Closes the bottom of a drawer cabinet under the lower drawer, and ties the front and rear plinth rails together. Sizes in mm from the front face of the front plinth rail.

- The rails' facing sides are at 20 and 464. Each has a groove 8 deep, at one level, whose height will be cut to suit the panel.
- Left and right, the end rails' inner faces are 814 apart.
- Four posts stand in the corners with their inner faces 774 apart. The front ones reach back to 45, the rear ones begin at 440, and their edges are rounded to 2.
- It goes in sideways, before the second end of the cabinet is closed.
- It carries no load beyond its own weight and dropped papers.
- Humidity changes with the seasons. 1,500 a year.

Nothing rests on this panel, but it is glued at front and rear and must not move with the seasons. Plywood 6 mm thick does that, sawn from the sheet and notched with a router.

It is 459 deep, so each edge enters its groove by 7.5 and stops 0.5 short of the bottom. The width of 813.4 leaves 0.6 mm between the end rails.

The corners are cut away to pass the posts with 1 mm to spare on both faces. The router leaves a 5 mm radius inside each notch. The posts' own 2 mm rounding just clears it, so the corners need no squaring by hand.

CAD program (OpenSCAD, mm):

```openscad
// Dust panel. y = 0 is its front edge, 12.5 behind the front face of the front plinth rail; x = 0 is its middle, z = 0 its underside.

$fn = 96;

SIDES = [-1, 1];
WIDTH = 864;
DEPTH = 490;
POST = 45;
REAR_POST = 50;
INNER = WIDTH / 2 - POST;  // half of the opening between the posts
REAR_Y = DEPTH - REAR_POST;
PLY = 18;
THIN_PLY = 6;
END_PLAY = 0.6;  // of a sawn length that lies between two faces
RECESS = 7;  // of a panel behind its frame
CORNER_R = 5;  // notches that pass round a post
CORNER_GAP = 1;
END_T = RECESS + PLY;
RAIL_T = 20;
REAR_RAIL_Y = DEPTH - THIN_PLY - RAIL_T;
DUST_GROOVE = 8;
DUST_Y = [RAIL_T - DUST_GROOVE + 0.5, REAR_RAIL_Y + DUST_GROOVE - 0.5];
DUST_NOTCHES = [[POST + CORNER_GAP - DUST_Y[0], -1], [REAR_Y - CORNER_GAP - DUST_Y[0], 1]];
width = WIDTH - 2 * END_T - END_PLAY;
depth = DUST_Y[1] - DUST_Y[0];
thickness = THIN_PLY;
notches = DUST_NOTCHES;

module corners() {
    for (notch = notches, s = SIDES)
        translate([s * (INNER - CORNER_GAP + POST), notch[0] + notch[1] * POST])
            offset(r = CORNER_R)
                square(2 * (POST - CORNER_R), center = true);
}

module panel() {
    linear_extrude(thickness)
        difference() {
            translate([-width / 2, 0])
                square([width, depth]);
            corners();
        }
}

panel();
```
